- Closes the outer end of a wheel-bearing housing, holds the shaft seal and backs up the bearing's preload spring.
- Datum: the housing's end face at x = 0, x outward.
- Housing: 70 mm outside, 47 H7 bore, four M4 threads on a 58 circle.
- Bearing: its outer ring ends at x = -2.5.
- Spring: wave washer, 46.5 outside and 38 inside. It gives about 200 N in 1 mm of room.
- Seal: 28 × 40 × 5, running on a 28 mm sleeve.
- The wheel's hub turns at x = 7.5; nothing may touch it.
- Mud, rain and grit from the wheel.
- Needed: 100 a year.

With the hub only 7.5 mm away, the cap has to be thin and smooth outside. I make it 6 mm thick, which leaves 1.5 mm of running gap, and countersink the M4 screws so that no head stands out. It is turned from 6061-T6, as the seal's bore and the spigot must share an axis.

The spigot is 46.9 mm in diameter and 1.5 mm long. It centres the cap in the housing, and its end stands 1 mm from the bearing, just the room the spring wants. Its length therefore sets the preload and carries a close tolerance.

The 40 mm seal bore is 5 mm deep and open to the outside, so the seal is pressed in from there. Behind it the bore narrows to 35 mm. That step stops the seal and leaves a face wide enough for the spring.

The part in build123d (millimetres):

```python
"""Seal cap. The brief's x is z here, and the housing's end face lies at z = 249.5."""

import math
from build123d import *

clear = {3: 3.4, 4: 4.5, 5: 5.5, 6: 6.6, 8: 9.0, 10: 10.5, 16: 16.5}
sink_d = {4: 9.0, 5: 11.2}  # ISO 10642 heads


def bolt_circle(d, count, start=0):
    return [(d / 2 * math.cos(a), d / 2 * math.sin(a)) for a in (math.radians(start + 360 * k / count) for k in range(count))]


tube = 20
frame_x = 184
boss_proud = 4
plate_x = frame_x + tube / 2 + boss_proud
plate_t = 10
cap_holes = bolt_circle(58, 4, 45)
bearing_d = 47
bearing_w = 14
spacer_l = 10
housing_x = plate_x + plate_t
housing_d = 70
inner_bearing_x = housing_x + 1
outer_bearing_x = inner_bearing_x + bearing_w + spacer_l
wave_room = 1
cap_t, cap_spigot, seal_d, seal_w = 6, 1.5, 40, 5  # shaft seal 28 x 40 x 5
cap_x = outer_bearing_x + bearing_w + wave_room + cap_spigot


def level(z):
    return Plane.XY.offset(z)


def half_section(*points):
    """The section of a round piece, as (radius, height) corners."""
    with BuildSketch(Plane.XZ) as sketch:
        with BuildLine():
            Polyline(*points, close=True)
        make_face()
    return sketch.sketch


def countersink(plane, spots, d, depth):
    with Locations(*[plane * Pos(*spot) for spot in spots]):
        CounterSinkHole(clear[d] / 2, sink_d[d] / 2, depth, counter_sink_angle=90)


def stepped(*steps, lead=0.5):
    """A turned outline from its free end inward, from (diameter, from, to) steps, each with a chamfer where it starts."""
    points = []
    for d, start, end in steps:
        points += [(d / 2 - lead, start), (d / 2, start + math.copysign(abs(lead), end - start)), (d / 2, end)]
    return points


cap_front = stepped((housing_d, cap_x + cap_t, cap_x))
cap_back = stepped((bearing_d - 0.1, cap_x - cap_spigot, cap_x), lead=0.3)
cap_bore = stepped((seal_d, cap_x + cap_t, cap_x + cap_t - seal_w), (seal_d - 5, cap_x + cap_t - seal_w, cap_x - cap_spigot), lead=-0.5)

with BuildPart() as part:
    revolve(half_section(*cap_front, *cap_back[::-1], *cap_bore[::-1]), Axis.Z)
    countersink(level(cap_x + cap_t), cap_holes, 4, cap_t + 1)

result = part.part
```
